- Threaded core of a levelling foot. Two such feet carry the front of a bench balance, and the user turns them by a plastic hand wheel.
- Heights are from the table, with the foot at mid-travel.
- Balance housing: M8 x 1.25 thread in cast aluminium, from 19 to 31 mm. The foot must move 5 mm up and 5 mm down and keep at least 11 mm of thread.
- Hand wheel: moulded plastic, permanently joined to the stud. Its top is at 14 mm; its hub is 16 mm across and reaches down to the table. No metal may show at the sole.
- Load: at most half of 52 N weight and a 20 N push, so 36 N along the axis. Turning takes at most 0.1 N m, by estimate.
- Water and 70% ethanol may be spilt on the bench.
- 6,000 a year.

Three things are asked of this stud: an M8 thread that keeps its grip over 10 mm of travel, a head that cannot turn in the plastic, and no rust.

I turn it from C360 brass, which cuts cleanly and runs in an aluminium thread without seizing, and plate it with 5 µm of nickel. Strength is no concern: 36 N on a thread core of about 33 mm² is 1.1 MPa.

The shank ends 36 mm above the table. Screwed out by 5 mm, its end is level with the top of the housing's thread at 31 mm, so 11 mm still engage below its 0.8 mm chamfer.

The head is 11 mm across and 9 mm long, and knurled. At 0.1 N m the plastic has to hold 0.1 / 0.0055 = 18 N around it. The head lies between 2.5 and 11.5 mm, which leaves 2.5 mm of plastic below and above it and about as much around it. Its shoulder keeps the wheel from pulling off.

CAD program (build123d, mm):

```python
"""Foot stud."""

from build123d import *

STUD_D = 8
STUD_L = 36
KNURL_D = 11
KNURL_Z = (2.5, 11.5)
STUD_HEAD = [(KNURL_D / 2 - 0.5, KNURL_Z[0]), (KNURL_D / 2, KNURL_Z[0] + 0.5), (KNURL_D / 2, KNURL_Z[1])]
STUD_SHANK = [(STUD_D / 2 + 0.5, KNURL_Z[1]), (STUD_D / 2, KNURL_Z[1] + 0.5), (STUD_D / 2, STUD_L - 0.8), (STUD_D / 2 - 0.8, STUD_L)]
profile = [(0, KNURL_Z[0]), *STUD_HEAD, *STUD_SHANK, (0, STUD_L)]

with BuildPart() as piece:
    with BuildSketch(Plane.XZ):
        Polygon(*profile, align=None)
    revolve(axis=Axis.Z)

result = piece.part
```
